This part is the fixed core of a drone's open outrunner motor. It joins stator, bearings and arm. Heights are from the mount's deck, on the rotor's axis.
- Deck: 4 mm thick, 34 mm centre hole, four 4.5 mm holes on an 84 mm circle.
- On the deck, to be cleared: two M3 screw heads, 5.7 mm wide and 1.7 mm high, 26 mm from the axis toward the wires and 42 mm from it on the opposite side; and the wires' grommet, 12 mm along the arm, 21.4 mm across it and 1.5 mm high.
- Stator: 36 mm bore, 16 mm high, 430 g, to sit from 19 to 35 mm.
- Two 6001 bearings (12 x 28 x 8 mm), at 4 to 12 and 37 to 45 mm, with a 25 mm spacer between their inner rings.
- A 17 mm washer and a screw head clamp the shaft from below, down to 2.3 mm under the deck's top.
- The turning can has a 109 mm bore and ends 9 mm up.
- Three wires, 14 mm wide together, rise 45.5 mm from the axis, midway between two screws.
- Peak thrust 216 N upward, torque 9 N m; cooling air must pass.
- 1,200 a year.

Nearly every surface here is round and must share one axis, so I turn it from 6061 bar and mill only windows and screw holes. Both bearing seats are cut in one chucking, at 27.98 mm for a light press.

Each bearing sits against a lip of 25 mm bore. The lips are 25 mm apart like the spacer, so clamping the inner rings doesn't load the balls. Thrust pushes the lower bearing up against its lip, at 216 N / 125 mm2 = 1.7 MPa.

The stator is bonded to a 35.95 mm post and rests on a 40 mm shoulder. Peak torque shears that bond by 0.3 MPa.

The foot is a 7.5 mm dish with four 11 mm spokes, which carry the M4 threads. Each spoke sees 54 N x 20.5 mm, or about 11 MPa. The windows between them pass air and the wires. The dish is 108 mm wide and stays 1.5 mm below the can.

CAD program (FreeCAD, mm):

```python
"""Stator carrier."""

from math import cos, radians, sin
import FreeCAD as App
import Part
from FreeCAD import Vector

EDGE_BREAK = 0.4
PILOT_D, PILOT_H, PILOT_PLAY, MOTOR_PCD = 34, 1.5, 0.1, 84
FOOT_D, DISH_D, DISH_RIM, DISH_H = 94, 108, 5, 7.5
CARRIER_WINDOW = (21.5, 50, 11, 4)  # inner radius, outer radius, spoke, count
SHOULDER_D, STATOR_Z, POST_D, POST_H, LIP_D = 40, 19, 36, 45, 25
BEARING_D = 28
BEARING_W = 8
WINDOW_R = 4.5
BEARING_ZS, BEARING_PRESS = (4, POST_H - BEARING_W), 0.02
GLUE = 0.05
UP, DOWN = Vector(0, 0, 1), Vector(0, 0, -1)


def polar(radius, angle):
    return Vector(radius * cos(radians(angle)), radius * sin(radians(angle)), 0)


def drill(diameter, depth, mouth, direction):
    """A hole from its mouth along a direction."""
    return Part.makeCylinder(diameter / 2, depth, mouth, direction)


def lead_in(diameter, mouth, direction, size=EDGE_BREAK):
    """A 45 degree chamfer in the mouth of a hole."""
    return Part.makeCone(diameter / 2 + size, diameter / 2, size, mouth, direction)


def half_section(*points):
    """The section of a round piece through (radius, z) points."""
    corners = [Vector(radius, 0, z) for radius, z in points]
    return Part.Face(Part.makePolygon(corners + corners[:1]))


def vent_windows(inner, outer, spoke, count, height, turn=0):
    """The windows between the spokes of a motor's end plate."""
    ring = Part.makeCylinder(outer, height).cut(Part.makeCylinder(inner, height))
    for i in range(count):
        bar = Part.makeBox(outer, spoke, height, Vector(2, -spoke / 2, 0))
        ring = ring.cut(bar.rotated(Vector(), UP, i * 360 / count))
    windows = []
    for window in ring.Solids:
        corners = [e for e in window.Edges if e.BoundBox.ZLength > height / 2]
        windows.append(window.makeFillet(WINDOW_R, corners).rotated(Vector(), UP, turn))
    return windows


MOTOR_SCREWS = [polar(MOTOR_PCD / 2, angle) for angle in range(45, 360, 90)]

pilot, post = PILOT_D / 2 - PILOT_PLAY / 2, (POST_D - GLUE) / 2
carrier = half_section(
    (0, -PILOT_H), (pilot - EDGE_BREAK, -PILOT_H), (pilot, EDGE_BREAK - PILOT_H), (pilot, 0), (FOOT_D / 2, 0), (DISH_D / 2, DISH_RIM), (DISH_D / 2, DISH_H),
    (SHOULDER_D / 2, DISH_H), (SHOULDER_D / 2, STATOR_Z), (post, STATOR_Z), (post, POST_H - EDGE_BREAK), (post - EDGE_BREAK, POST_H), (0, POST_H),
).revolve(Vector(), UP, 360)
top, bottom = Vector(0, 0, POST_H), Vector(0, 0, -PILOT_H)
carrier = carrier.cut(drill(LIP_D, POST_H + PILOT_H, top, DOWN))
for mouth, direction, depth in ((top, DOWN, BEARING_W), (bottom, UP, PILOT_H + BEARING_ZS[0] + BEARING_W)):
    carrier = carrier.cut(drill(BEARING_D - BEARING_PRESS, depth, mouth, direction))
    carrier = carrier.cut(lead_in(BEARING_D - BEARING_PRESS, mouth, direction))
for window in vent_windows(*CARRIER_WINDOW, height=DISH_H, turn=45):
    carrier = carrier.cut(window)
for screw in MOTOR_SCREWS:
    carrier = carrier.cut(drill(4, DISH_H, screw, UP))

result = carrier
Part.show(result)
```
